Rain must not get in between an outdoor electronics box and its snap-on lid. The box's rim is 3 mm wide and its outline 226 × 170 mm, with each corner cut off by 46 mm along the length and 30 mm along the width, and all angles rounded by 10 mm. The lid is drawn 1 mm above the rim. Its latches have 0.1 mm of play, which the seal's push takes up, so 1.1 mm stays open with the lid latched. The lid's centring lip runs 0.3 mm inside the rim's inner edge. Two hand-sprung latches are all that presses the lid down, and it is opened for service. One is needed for each of 100 robots a year.

The latches are light, so the seal has to be soft. I cut a ring from soft closed-cell foam sheet 1.5 mm thick; open cells would soak up the rain and let it through. In the 1.1 mm gap it is squeezed by 0.4 mm, or 27 %, which takes up small waves in rim and lid.

The ring follows the rim's outline and is 3 mm wide, the rim's full width. Wider, it would catch on the lid's lip, which is only 0.3 mm away. Its outer edge is flush with the box, so no ledge holds water.

It is bonded to the rim and stays there when the lid comes off. A laser cuts the outline from flat sheet without a tool. The ring is in one piece, with no joint that could leak.

The part in build123d (millimetres):

```python
"""Lid gasket, drawn unsqueezed. Z = 0 is the underside of the box's floor; the rim lies at z = 73."""

from build123d import *

box_l = 226
box_w = 170
box_corner = (46, 30)
box_h = 74
box_t = 3
foam_t, foam_gap = 1.5, 1  # the foam's free thickness, and the gap drawn for it


def outline(points, r=0):
    """A polygon whose corners are rounded by r, or by a third number of their own."""
    area = sum(a[0] * b[1] - b[0] * a[1] for a, b in zip(points, points[1:] + points[:1]))
    with BuildSketch() as s:
        Polygon(*[p[:2] for p in (points if area > 0 else points[::-1])], align=None)
        for p in points:
            if radius := (p[2] if len(p) > 2 else r):
                fillet(s.vertices().sort_by_distance((*p[:2], 0))[0], radius)
    return s.sketch


def prism(shape, plane, z0, z1, r=0, mode=Mode.ADD):
    sketch = outline(shape, r) if isinstance(shape, list) else shape
    extrude(plane.offset(z0) * sketch, z1 - z0, dir=plane.z_dir, mode=mode)


def box_plan(inset=0):
    a, b, (c, d) = box_l / 2, box_w / 2, box_corner
    plan = outline([(a, d - b), (a, b - d), (a - c, b), (c - a, b), (-a, b - d), (-a, d - b), (c - a, -b), (a - c, -b)], 10)
    return offset(plan, -inset, mode=Mode.PRIVATE) if inset else plan


plan = box_plan()
width = box_t
z0 = box_h - foam_gap
t = foam_t

with BuildPart() as p:
    prism(plan - offset(plan, -width, mode=Mode.PRIVATE), Plane.XY, z0, z0 + t)

result = p.part
```
